Two pivots of a manipulator's head use this piece: it surrounds a ground 35 mm pin between two cheeks standing 298 mm apart inside, give or take 2 mm, and joins the moving part to that pin. In one place it carries two 8 mm plates, 42 mm either side of the middle, with up to 19 kN in all; in the other two 12 mm plates, 72 mm either side, with 22 kN from the lift cylinders. The pin's bearings are centred 164.5 mm from the middle, 45 mm spacer rings and shims bear on the piece's ends, and 120 are needed a year.

The 8 mm plates are the harder case, because they sit further from the bearings. Each brings 9.5 kN, 122.5 mm inside its bearing, which is 1.16 kN m. The 35 mm pin alone would see 276 MPa. A sleeve 55 mm outside and 35.2 mm inside has a section modulus of 13,600 mm³ and takes the whole moment at 86 MPa, so the pin is left with only the short bend outside the sleeve.

Its length is 290 mm. That leaves 4 mm at each end, enough for cheeks that stray by 2 mm, and shims fill the rest.

I make it from S355 hollow bar, faced and bored under size. The plates are welded round it, and only then is it bored to size, since the seams would pull a finished bore out of true. The 10 mm wall stands that heat. Chamfers of 1 mm lead the pin in.

The part in CadQuery (millimetres):

```python
"""Head hub."""

import cadquery as cq

PIN_D = 35
LEAD = 1
CHEEK_IN = 149
SIDE_GAP = 4
HUB_D, HEAD_HUB_L = 55, 2 * (CHEEK_IN - SIDE_GAP)
BOSS_PLAY = 0.2

outer = HUB_D
inner = PIN_D + BOSS_PLAY
length = HEAD_HUB_L
edge = LEAD

result = (
    cq.Workplane("XY")
    .workplane(offset=-length / 2)
    .circle(outer / 2)
    .circle(inner / 2)
    .extrude(length)
    .edges("%CIRCLE")
    .chamfer(edge)
)
```
